- Two 3 mm covers of a hospital robot meet at a level seam, 0.6 wide, 778 above the floor. This part stops spilled liquid from running in through the seam at the front and sides.
- Outside of the covers, x from the centreline, y backward:
  - at 557: (0, -232), (±133, -193), (±197, -40)
  - at 778: (0, -170), (±151, -110), (±176, -40)
  - at 1,164: (0, -170), (±182, -114), (±204, -40)
  - straight between these levels, so the wall changes its slope at the seam.
- The lower cover is fitted first; the upper one then comes on from the front.
- Upright sealing tapes fill y = -48 to -32 inside both covers.
- Windows in the lower cover reach up to 758.5.
- No load beyond handling. Yearly need: 100.

Liquid that gets through the seam should meet a wall it has to climb. A strip 20 mm high does that, with 10 mm bonded inside the lower cover and 10 mm standing behind the upper one. The upper cover slides over it from the front.

The strip has to follow a curved wall that also bends by about 16° at the front of the seam. A flat strip won't lie against that. A moulding tool isn't worth making for 100 a year, so I sinter it in nylon to the covers' own inner surface.

Inside the lower cover it lies 0.1 mm off that surface and is 2.4 mm thick. Its lower edge at 768 stays clear of the windows.

Two places need more care:
- Behind the upper cover, 0.1 mm is too little. Formed sheet and sintered nylon each vary by some tenths, so the cover could jam on the strip, and so thin a gap draws water up to the strip's top edge: soapy water climbs some 60 mm in 0.1 mm, but only 6 mm in 1 mm. From the lower cover's upper edge upward, the outer face therefore stands 1 mm off the upper cover, which leaves 1.5 mm of nylon.
- Ends that stopped half a millimetre before the tapes would leave the seam open to the inside there. They run on to y = -47, so that they press 1 mm into the tapes' soft edges. Behind the upper cover they still meet the inner 0.5 mm of the tapes' 1.5 mm.

The model, in FreeCAD:

```python
"""Waist lap."""

import math

import FreeCAD as App
import Part
from FreeCAD import Vector

WALL = 3  # thermoformed ABS
SEAM = 0.6  # gap between covers
SHOULDER_Z = 557
WAIST_Z = 778
CHEST_Z = 1164
SPLIT_Y, BACK_Y = -40, 25  # where front and back covers meet; the flat back
TORSO = {  # height: the front, its arcs (radius, heading), the heading at the split, the flat back's half width
    SHOULDER_Z: (-232, [(480, 11), (62, 60)], 75, 130),
    WAIST_Z: (-170, [(500, 8), (112, 60)], 81, 112),
    CHEST_Z: (-170, [(900, 7), (95, 62)], 85, 140),
}
LAP = (20, 2.5)
LAP_PLAY, LAP_PRESS = 1, 1  # room behind the upper cover; how far the ends press into the tapes
SEAL = (16, 1.5)


def sin(degrees):
    return math.sin(math.radians(degrees))


def cos(degrees):
    return math.cos(math.radians(degrees))


def slab(x, y, z):
    """A box between pairs of coordinates."""
    return Part.makeBox(x[1] - x[0], y[1] - y[0], z[1] - z[0], Vector(x[0], y[0], z[0]))


def front_line(level, inset=0.0):
    """The torso's front outline at one of its seams, from left to right."""
    front, arcs, last, _ = TORSO[level]
    x, y, heading, half = 0, front + inset, 0, []
    for radius, to in [*arcs, (None, last)]:
        radius = radius - inset if radius else (SPLIT_Y - y) / (cos(heading) - cos(to))
        turns = [heading + (to - heading) * k / 4 for k in range(1, 5)]
        half += [(x + radius * (sin(t) - sin(heading)), y + radius * (cos(heading) - cos(t))) for t in turns]
        (x, y), heading = half[-1], to
    points = [Vector(-x, y, level) for x, y in half[::-1]] + [Vector(0, front + inset, level)] + [Vector(x, y, level) for x, y in half]
    line, steps = Part.BSplineCurve(), [k / 24 for k in range(25)]
    line.interpolate(Points=points)
    even = Part.BSplineCurve()
    even.interpolate(Points=line.discretize(Number=25), Parameters=steps)
    return even.toShape()


def torso_outline(level, inset=0.0):
    front, flat, back = front_line(level, inset), TORSO[level][3], BACK_Y - inset
    end = front.valueAt(front.LastParameter)
    curve = Part.BezierCurve()
    curve.setPoles([
        end,
        Vector(end.x - 3, SPLIT_Y + 26 - inset / 2, level),
        Vector(flat + 30 - inset / 2, back, level),
        Vector(flat, back, level),
    ])
    corner = curve.toShape()
    flat_back = Part.makeLine(Vector(flat, back, level), Vector(-flat, back, level))
    return Part.Wire([front, corner, flat_back, corner.mirror(Vector(0, 0, 0), Vector(1, 0, 0))])


def torso_body(wall=0.0):
    return Part.makeLoft([torso_outline(z, wall) for z in TORSO], True, True)


SEAL_Y = (SPLIT_Y - SEAL[0] / 2, SPLIT_Y + SEAL[0] / 2)
x = (-250, 250)
y = (-300, SEAL_Y[0] + LAP_PRESS)
z = (WAIST_Z - LAP[0] / 2, WAIST_Z + LAP[0] / 2)
thickness = LAP[1]

outside, upper, inside = (torso_body(WALL + gap) for gap in (0.1, LAP_PLAY, thickness))
# what the upper cover needs free, from the lower cover's edge upward
play = slab(x, (-300, 0), (WAIST_Z - SEAM / 2, WAIST_Z + LAP[0])).cut(upper)
strip = slab(x, y, z).common(outside).cut(inside).cut(play)

result = strip
Part.show(result)
```
